A sprung charging contact on a barn robot slides in a nylon guide, and this part passes the spring's force to it and guides its front end. Datum is the guide's mouth. Behind it is a pocket, 25 mm in diameter and 80 deep, with a spring at the bottom, 24 mm outside and 68 long at rest. A live 14 mm brass rod runs through everything on the same axis. The rod carries an insulating disc whose back stands 45 mm in front of the mouth. The dock pushes it in by up to 32 mm, where this part must stop it; the spring then gives 68 N. Dust gets in, and nobody will oil it. The yearly need is 60 pieces.

The part slides dry on nylon round a live rod, so I turn it from acetal bar: it insulates, runs without oil and doesn't rust. Sixty a year is lathe work.

A 24.6 mm spigot runs in the 25 mm pocket, loose enough for some dust. It is 44 mm long: 32 for the travel, and 12 that stay inside when the contact is fully out, so the front is always guided. At the other end of the travel 36 mm is left for the spring.

In front, a 13 mm collar fills the rest of the 45 mm. It starts at 30 mm in diameter, too wide for the pocket, so its shoulder meets the guide's mouth after 32 mm and is the stop. It widens to 34 mm where it backs the disc. The bore is 14.2 mm, and the spigot's end has a small lead.

The part in build123d (millimetres):

```python
"""Plunger hub. z runs from the shoulder toward the disc; with the contact fully out, z = 0 stands 32 in front of the guide's mouth."""

from build123d import *

PLUNGER_D = 14
PLUNGER_TRAVEL = 32
HUB_T = 13
SPRING_D = 24
HUB_IN = 12


def outline(*points, mode=Mode.ADD):
    area = sum(a[0] * b[1] - b[0] * a[1] for a, b in zip(points, (*points[1:], points[0])))
    Polygon(*(points if area > 0 else points[::-1]), align=None, mode=mode)


def turned(*points):
    """A body of revolution about z from its outline in (diameter, z)."""
    with BuildSketch(Plane.XZ) as section:
        outline(*[(d / 2, z) for d, z in points])
    revolve(section.sketch, axis=Axis.Z)


HUB_SPIGOT = PLUNGER_TRAVEL + HUB_IN
PLUNGER_HUB = [(PLUNGER_D + 0.2, -HUB_SPIGOT), (SPRING_D - 0.4, -HUB_SPIGOT), (SPRING_D + 0.6, 0.5 - HUB_SPIGOT), (SPRING_D + 0.6, 0),
               (30, 0), (31, 0.5), (34, HUB_T - 4), (34, HUB_T), (PLUNGER_D + 0.2, HUB_T)]

with BuildPart() as hub:
    turned(*PLUNGER_HUB)

result = hub.part
```
